On the right side of a desk robot's head a bright disc closes a round recess, purely for looks. Taking the floor of the recess as datum, the recess is 19.8 mm wide at the floor and 1.9 mm deep on the axis. The axis points 9° above level, but the two windows through the 2.4 mm floor run level; halfway through it they are centred 7.1 mm above and below the axis. Both are 2 mm high, the upper one 3.4 mm wide and the lower 4.4. Ribs inside the shell have their inner faces 8 mm from the axis and end 6.5 mm behind the floor, free to be hooked. The disc is pushed in by hand from outside, where no tool reaches later, and must resist a fingernail and a 750 mm fall. 20,000 are made each year.

A disc that goes in from outside by hand wants snap legs. I mould disc and legs as one piece in plating-grade ABS and chrome the face.

The disc is 19.6 mm across and 2.1 mm thick, so it stands 0.2 mm proud at its middle and, as the head curves away, up to 1.7 mm at its rim, which is rounded to 0.9 mm. Two legs, 3 and 4 mm wide to suit the windows, run back at a radius of 7.9 mm. The slanting windows leave them a straight way from 6.4 to 8 mm off the axis, and they take up 6.75 to 7.9. Their hooks reach out to 8.45 mm and catch behind the ribs, 6.7 mm from the seat, with 0.2 mm to spare so that they surely snap home. A bead of glue takes up that play.

Passing the ribs bends each leg by 0.45 mm. With 1.15 mm of thickness at the root, the strain is 1.5 × 1.15 × 0.45 / 6.7² = 1.7%, which ABS bears for one fitting. The legs are stopped off from the plating, whose brittle layers would crack at that strain. Sloped hook ends lead the legs in.

The part in build123d (millimetres):

```python
"""Right ear."""

from build123d import *

SCAR_R, SCAR_DEEP = 2.8, 0.5  # pockets that clear the vestiges of gates
EAR_GATE_H = 0.7
EAR_R = 9.8
EAR_T = 2.1
EAR_EDGE_R = 0.9
LEG_R, LEG_T, LEG_WIDTHS, BARB, BARB_H = 7.9, 1.05, (3, 4), 0.55, 1.6  # unlike legs key the ear
CATCH, HOOK_PLAY = -6.5, 0.2  # top of the ribs that the legs hook over
UP = (Align.CENTER, Align.CENTER, Align.MIN)

with BuildPart() as disc:
    Cylinder(EAR_R, EAR_T, align=UP)
    fillet(disc.edges().group_by(Axis.Z)[-1], EAR_EDGE_R)
    with Locations((EAR_R, 0, 0)):  # pocket for the gate
        Box(2.4 * SCAR_DEEP, SCAR_R, EAR_GATE_H, align=UP, mode=Mode.SUBTRACT)
    for side, width in zip((1, -1), LEG_WIDTHS):  # snap legs
        hook, inner = CATCH - HOOK_PLAY, LEG_R - LEG_T
        with BuildSketch(Plane.YZ):
            with BuildLine():
                Polyline(*[(side * r, z) for r, z in ((inner - 0.1, 0), (LEG_R, 0), (LEG_R, hook), (LEG_R + BARB, hook), (LEG_R + BARB, hook - 0.4), (LEG_R - 0.3, hook - BARB_H), (inner, hook - BARB_H))], close=True)
            make_face()
        extrude(amount=width / 2, both=True)

result = disc.part
```
